Latch hook for the lid of an outdoor delivery robot.
- Turns on a servo's 20 mm horn, with M3 threads 6.5 mm either side of the axis. Rated 0.5 N m, peak 1.4.
- Datum: the servo's axis. With the lid shut, a 6 mm striker pin lies 28 mm straight above it.
- 55° of turn must free the pin upward.
- While closing, it pulls the pin down the last 2.4 mm against a foam seal, about 50 N at the pin.
- Shut, it holds 155 N of upward pull without help from the servo.
- In a power cut, a 1.2 mm cable opens it, pulling level at 17 to 19 mm above the axis.
- Rain reaches it when the lid is open. 100 a year.

A pull on the lid must not turn the hook, yet the hook must draw the lid down. So its underside has two zones. From the tip a ramp of about 11° draws the pin down by 3.5 mm, more than the 2.4 mm needed. It ends in a dwell, an arc about the servo's axis, on which the pin's force has no lever.

With friction the ramp asks about 0.6 to 0.7 N m, over the servo's rating but well under its peak, for a move of a fraction of a second.

The hook is laser-cut from 3.04 mm stainless 304, which needs no coating on its rubbing face, and tumbled to smooth the edge. Its stem is 6.7 mm wide at the narrowest and stands 7.7 mm beside the pin: 155 N gives about 60 MPa.

The cable's eye sits 19 mm from the axis at 62°. Over the 55° turn it passes over the top, so the cable stays nearly level.

CAD program (build123d, mm):

```python
"""Claw. An 11 degree ramp draws the lid onto its seal; it ends in a dwell, on which a pull can't turn it."""

import math
from build123d import *

BOTH = (1, -1)


def polar(radius, angle, centre=(0, 0)):
    return centre[0] + radius * math.cos(math.radians(angle)), centre[1] + radius * math.sin(math.radians(angle))


def paired(*points):
    """Each point and its mirror image across the middle."""
    return [(s * u, v) for u, v in points for s in BOTH]


THICK_SHEET = 3.04
CLEAR = {3: 3.4, 4: 4.5, 5: 5.5, 6: 6.6, 12: 12.3, 16: 16.2, 22: 22.3}
CLAW_REACH = 28
CLAW_DWELL, CLAW_TIP, CLAW_DRAW, CLAW_R = 80, 50, 3.5, 40  # its ramp runs between the two angles
HORN_SCREWS = paired((6.5, 0))
CLAW_EYE = polar(19, 62)  # for the release cable


def bore(points, d, start, end, plane=Plane.XY, mode=Mode.SUBTRACT):
    """Round holes at points of a plane, between two distances from it."""
    with Locations(*[Location(plane) * Pos(u, v, (start + end) / 2) for u, v in points]):
        Cylinder(d / 2, abs(end - start), mode=mode)


def link(a, radius_a, b, radius_b):
    """Two circles and the tangents between them."""
    heading = math.degrees(math.atan2(b[1] - a[1], b[0] - a[0]))
    spread = math.degrees(math.acos((radius_a - radius_b) / math.dist(a, b)))
    a1, a2, b1, b2 = (polar(r, heading + s * spread, c) for c, r in ((a, radius_a), (b, radius_b)) for s in BOTH)
    with BuildSketch() as outline:
        with BuildLine():
            ThreePointArc(a1, polar(radius_a, heading + 180, a), a2)
            Line(a2, b2)
            ThreePointArc(b2, polar(radius_b, heading, b), b1)
            Line(b1, a1)
        make_face()
    return outline.sketch


under = CLAW_REACH + 3.1
throat, dwell, tip, crest, back = polar(under, 98), polar(under, CLAW_DWELL), polar(under + CLAW_DRAW, CLAW_TIP), polar(CLAW_R, CLAW_TIP), polar(CLAW_R, 110)
with BuildPart() as claw:
    with BuildSketch() as outline:
        with BuildLine():
            Polyline(back, (-10, 0), (throat[0], 0), throat)
            RadiusArc(throat, dwell, under)
            ThreePointArc(dwell, polar(under + CLAW_DRAW / 2, (CLAW_DWELL + CLAW_TIP) / 2), tip)
            Line(tip, crest)
            RadiusArc(back, crest, CLAW_R)
        make_face()
        fillet([outline.vertices().sort_by_distance(corner)[0] for corner in map(Vector, (throat, tip, crest, back))], 1.5)
        add(link((0, 0), 11, CLAW_EYE, 4.5))
    extrude(amount=THICK_SHEET)
    bore(HORN_SCREWS + [CLAW_EYE], CLEAR[3], 0, THICK_SHEET)

result = claw.part
```
